We need a deck panel for an outdoor rover, four a year. It covers part of a side rail and carries the edge of a lift-off hatch. Measure from the rover's middle, x forward and y left.

The rail's top runs from y = 165 to 195, with a slot for M4 nuts at y = 180. The panel fills the deck from x = 0, where the next panel starts, back to the corner plate at x = -213. All panels stand 3.42 mm above the rail, so that the hatch lies flat. A steering module is bolted flat against the rail's outer face at y = 195, and its side plate rises past the panel's outer edge from x = -130 back.

The hatch's edge lies at y = 168, and its cut corner on the line where y minus x is 305. An electronics tray must lift out past the panel; its edges are at y = 158 and on the line at 292. Up to 50 N can press on the panel under the hatch's cut corner. The top is handled and seen, and must stay smooth.

The panel is flat, so I laser-cut it from 3.42 mm 5052 aluminium, tumble the edges and powder coat it.

The inner edge has to lie between the tray and the hatch. I put it at y = 160 and the slanted edge on the 297 line. The tray passes with 2 mm to spare at the side and 3.5 mm at the slant. The hatch rests on 8 mm along the side and 5.7 mm at the slant.

The slanted part reaches 81 mm past the rail to a point. With 50 N at the tip, both the bending moment and the width grow in step with distance from it, so the stress stays near 26 MPa all the way. The tip sinks about 0.7 mm.

Two M4 countersunk screws at x = -40 and -175 hold it to the slot and leave the top smooth. The second is close to the overhang, where the pull is greatest. Each end stands back 0.3 mm from its neighbour's line, which leaves room for the coat.

The outer edge needs such room too. At y = 195, flush with the rail, its coat of about 0.1 mm would stand out past the rail's face and keep the steering module from seating on it. So I set this edge back by 0.5 mm, to y = 194.5. That leaves 0.4 mm beyond the coat for errors in cutting and for play in the slot.

The part in FreeCAD (millimetres):

```python
"""Deck strip B."""

import FreeCAD as App
import Part
from FreeCAD import Vector

PLATE = 3.42
CLEAR = {3: 3.4, 4: 4.5, 5: 5.5, 6: 6.6}  # clearance holes
SINK = {4: 9, 6: 13.5}  # countersinks for ISO 10642
FRAME_X, FRAME_Y = 345, 195  # half length, half width
RAIL_W = 30
SLOT_Y = FRAME_Y - RAIL_W / 2
GUSSET = 132  # corner plates reach so far along each rail
GUSSET_X = FRAME_X - GUSSET
SEAM = 0.3  # each deck panel stands back by this
COAT_ROOM = 0.5  # the outer edge stands back by this, so that its coat stays off the steering module
STRIP_SCREWS_X = (40, 175)
HATCH_Y = 168
HATCH_DIAGONAL = 305
LEDGE = 8  # the hatch lies on so much of the deck


def outline(points):
    """A face through points (x, y)."""
    corners = [Vector(x, y, 0) for x, y in points]
    return Part.Face(Part.makePolygon(corners + corners[:1]))


def holes(places, diameter, depth):
    """Plain holes that run down from each place."""
    return [Part.makeCylinder(diameter / 2, depth, p - Vector(0, 0, depth)) for p in places]


def sinks(places, diameter, hole):
    """90 degree countersinks, which also serve as lead-ins."""
    depth = (diameter - hole) / 2
    return [Part.makeCone(hole / 2, diameter / 2, depth, p - Vector(0, 0, depth)) for p in places]


def on(points, z):
    return [Vector(x, y, z) for x, y in points]


OPENING = HATCH_DIAGONAL - LEDGE
STRIP_SCREWS = [(x, SLOT_Y) for x in STRIP_SCREWS_X]
hand = -1

end, inner, outer = GUSSET_X - SEAM, HATCH_Y - LEDGE, FRAME_Y - COAT_ROOM
strip = outline(
    [(SEAM, outer), (SEAM, inner), (OPENING - inner, inner), (end, OPENING - end), (end, outer)]
).extrude(Vector(0, 0, PLATE))
for tool in holes(on(STRIP_SCREWS, PLATE), CLEAR[4], PLATE):
    strip = strip.cut(tool)
for tool in sinks(on(STRIP_SCREWS, PLATE), SINK[4], CLEAR[4]):
    strip = strip.cut(tool)
if hand < 0:
    strip = strip.mirror(Vector(0, 0, 0), Vector(1, 0, 0))

result = strip
Part.show(result)
```
